Please design the housing block of an air-driven rotary table, 3,000 a year. Datum: table axis on the underside; x lengthwise, z up.

- Two 15 mm pistons run along x at y ±12, z 15.5, and mesh with a 13.4 mm gear on the axis.
- Bearings: 16 x 5 mm from z 2.5, fitted from above; 32 x 7 mm standing on z 32. A 46 mm collar surrounds the upper one, held by four M2.5 screws at (±13.8, ±13.8). Its suction hole, at y -18, must reach the gear.
- End covers, 50 x 34, meet it at x ±36.5. M3 bolts pass through at (y, z) ±8.25, 27 and ±12, 3.8; 2 mm dowels at ±6.5, 4.
- Air passes lengthwise at ±18.5, 27.8, up to 1 MPa.
- Round 4 mm switches: y ±22.5, z 9 and 22.
- Mounting: M6 from above or M8 from below at x ±30; 15 mm spigot; 3 mm pin at x 19; M5 on top, 60 x 27.

Nearly everything here runs lengthwise, so the body is a 6063-T6 extrusion with bores, air passages, bolt voids and switch slots in one section. It is sawn to 73 mm, milled and honed. Hard anodising gives the pistons a wear surface.

The bolt voids are 3.8 mm, as extruded holes need more room than drilled ones. Each bore has a 1 mm lead-in at 30 degrees for the piston seals.

A 16.5 mm chamber on the axis lets the 16 mm bearing pass down to its seat and opens both bores to the gear, 6.9 mm each way from the centre. The collar's 46 mm recess is 2 mm deep. A groove 3 mm wide and 1 mm deep in its floor takes the suction under the upper bearing.

The thinnest wall round a piston bore is 1.1 mm, beside the 6.8 mm mounting holes. At 1 MPa the hoop stress there is about 1 x 7.5 / 1.1 = 7 MPa.

CAD program (build123d, mm):

```python
"""Body."""

from math import radians, tan
from build123d import *

M2_5 = (2.5, 0.45, 2.05)
M5 = (5, 0.8, 4.2)
M8 = (8, 1.25, 6.8)
WIDTH = 50
HEIGHT = 34
BODY_L = 73
CORNER = 1.2
AXIS_Z = 15.5  # height of the piston bores
SWITCH_PITCH, SWITCH_Y, SWITCH_D, SWITCH_MOUTH = 13, 22.5, 4.2, 3.2  # C-slots for round 4 mm switches
CHANNEL_W, CHANNEL_DEPTH = 5, 2.5
MOUNT_X, MOUNT_CB_D, MOUNT_CB_DEPTH = 30, 11, 6.5
MOUNT_THREAD = 12  # M8 from below
TOP_Y, TOP_THREAD = 13.5, 7  # M5
BORE_D, BORE_Y = 15, 12  # piston bores
LEAD_L, LEAD_ANGLE = 1, 30  # lead-ins for the lip seals
LEAD_D = BORE_D + 2 * LEAD_L * tan(radians(LEAD_ANGLE))
CENTRING_D, BASE_SLOT_X = 15, 19  # H9 bore and pin slot in the underside
TIES = [(s * y, z) for y, z in ((8.25, 27), (BORE_Y, 3.8)) for s in (-1, 1)]  # M3 bolts that hold the end covers
TIE_VOID_D = 3.8  # extruded, so wider than a drilled hole
DOWELS = [(s * 6.5, 4) for s in (-1, 1)]  # locate each cover
PIN_D = 2
PIN_DEPTH = 3.6
PORT_Z = 27.8
PASSAGE_D, PASSAGE_Y = 3, 18.5  # air passages along the body, at height PORT_Z
LOWER = (8, 16, 5, 10.6)
UPPER_Z, LOWER_Z = 32, 2.5
LOWER_TOP = LOWER_Z + LOWER[2]
CHAMBER_D, RELIEF_D, RELIEF_Z = 16.5, 27, 30
LOWER_SEAT_D = LOWER[1] - 0.01
COLLAR_SEAT_D = 46
VENT_Y = 18
VENT_W = 3
VENT_DEPTH = 1
COLLAR_SCREWS = (19.5, 4, 45)  # radius, count, first angle
COLLAR_THREAD = 6
SLOT_W = 3
SLOT_L = 5
SLOT_DEPTH = 3.5
UP, DOWN = (Align.CENTER, Align.CENTER, Align.MIN), (Align.CENTER, Align.CENTER, Align.MAX)
SIDES = (-1, 1)
SWITCHES = [(s * SWITCH_Y, AXIS_Z + t * SWITCH_PITCH / 2) for s in SIDES for t in SIDES]


def facing(at, normal):
    """A place whose z axis points out of a face."""
    return Plane(at, z_dir=normal).location


def drill_depth(thread, depth):
    """A tap needs room under its tip."""
    return round(depth + 1.6 * thread[1], 1)


def drilled(d, depth, flat=False):
    """A hole down from z = 0 with a 118 degree point, or a flat floor."""
    with BuildPart() as hole:
        Cylinder(d / 2, depth, align=DOWN)
        if not flat:
            with Locations((0, 0, -depth)):
                Cone(0, d / 2, d / 2 / tan(radians(59)), align=DOWN)
    return hole.part


def tapped(thread, depth, flat=False):
    with BuildPart() as hole:
        Cylinder(thread[0] / 2, depth, align=DOWN)
        add(drilled(thread[2], drill_depth(thread, depth), flat))
    return hole.part


def body_section():
    """The extruded outline, without its voids."""
    with BuildSketch() as section:
        Rectangle(WIDTH, HEIGHT, align=(Align.CENTER, Align.MIN))
        chamfer(section.vertices(), CORNER)
        with Locations(*SWITCHES):
            Circle(SWITCH_D / 2, mode=Mode.SUBTRACT)
        with Locations(*[(y / SWITCH_Y * WIDTH / 2, z) for y, z in SWITCHES]):
            Rectangle(WIDTH - 2 * SWITCH_Y, SWITCH_MOUTH, mode=Mode.SUBTRACT)
        with Locations(*[(s * WIDTH / 2, AXIS_Z) for s in SIDES]):
            Rectangle(2 * CHANNEL_DEPTH, CHANNEL_W, mode=Mode.SUBTRACT)
    return section.sketch


with BuildPart() as body:
    with BuildSketch(Plane.YZ):
        add(body_section())
        with Locations(*[(s * BORE_Y, AXIS_Z) for s in SIDES]):
            Circle(BORE_D / 2, mode=Mode.SUBTRACT)
        with Locations(*[(s * PASSAGE_Y, PORT_Z) for s in SIDES]):
            Circle(PASSAGE_D / 2, mode=Mode.SUBTRACT)
        with Locations(*TIES):
            Circle(TIE_VOID_D / 2, mode=Mode.SUBTRACT)
    extrude(amount=BODY_L / 2, both=True)
    with Locations(*[facing((s * BODY_L / 2, t * BORE_Y, AXIS_Z), (s, 0, 0)) for s in SIDES for t in SIDES]):
        Cone(BORE_D / 2, LEAD_D / 2, LEAD_L, align=DOWN, mode=Mode.SUBTRACT)
    with Locations(*[facing((s * BODY_L / 2, y, z), (s, 0, 0)) for s in SIDES for y, z in DOWELS]):
        add(drilled(PIN_D, PIN_DEPTH), mode=Mode.SUBTRACT)
    # Gear chamber, bearing seat, collar recess and suction groove
    for d, z in ((CENTRING_D, 0), (LOWER_SEAT_D, LOWER_Z), (CHAMBER_D, LOWER_TOP), (RELIEF_D, RELIEF_Z), (COLLAR_SEAT_D, UPPER_Z)):
        with Locations((0, 0, z)):
            Cylinder(d / 2, HEIGHT, align=UP, mode=Mode.SUBTRACT)
    with BuildSketch(Plane.XY.offset(UPPER_Z)):
        SlotCenterPoint((0, -VENT_Y / 2), (0, -VENT_Y), VENT_W)
    extrude(amount=-VENT_DEPTH, mode=Mode.SUBTRACT)
    with Locations((0, 0, UPPER_Z)), PolarLocations(*COLLAR_SCREWS):
        add(tapped(M2_5, COLLAR_THREAD), mode=Mode.SUBTRACT)
    with Locations((0, 0, HEIGHT)):
        with GridLocations(2 * MOUNT_X, 0, 2, 1):
            CounterBoreHole(M8[2] / 2, MOUNT_CB_D / 2, MOUNT_CB_DEPTH)
        with GridLocations(2 * MOUNT_X, 2 * TOP_Y, 2, 2):
            add(tapped(M5, TOP_THREAD), mode=Mode.SUBTRACT)
    with GridLocations(2 * MOUNT_X, 0, 2, 1):
        Cylinder(M8[0] / 2, MOUNT_THREAD, align=UP, mode=Mode.SUBTRACT)
    with BuildSketch():
        with Locations((BASE_SLOT_X, 0)):
            SlotOverall(SLOT_L, SLOT_W)
    extrude(amount=SLOT_DEPTH, mode=Mode.SUBTRACT)

result = body.part
```
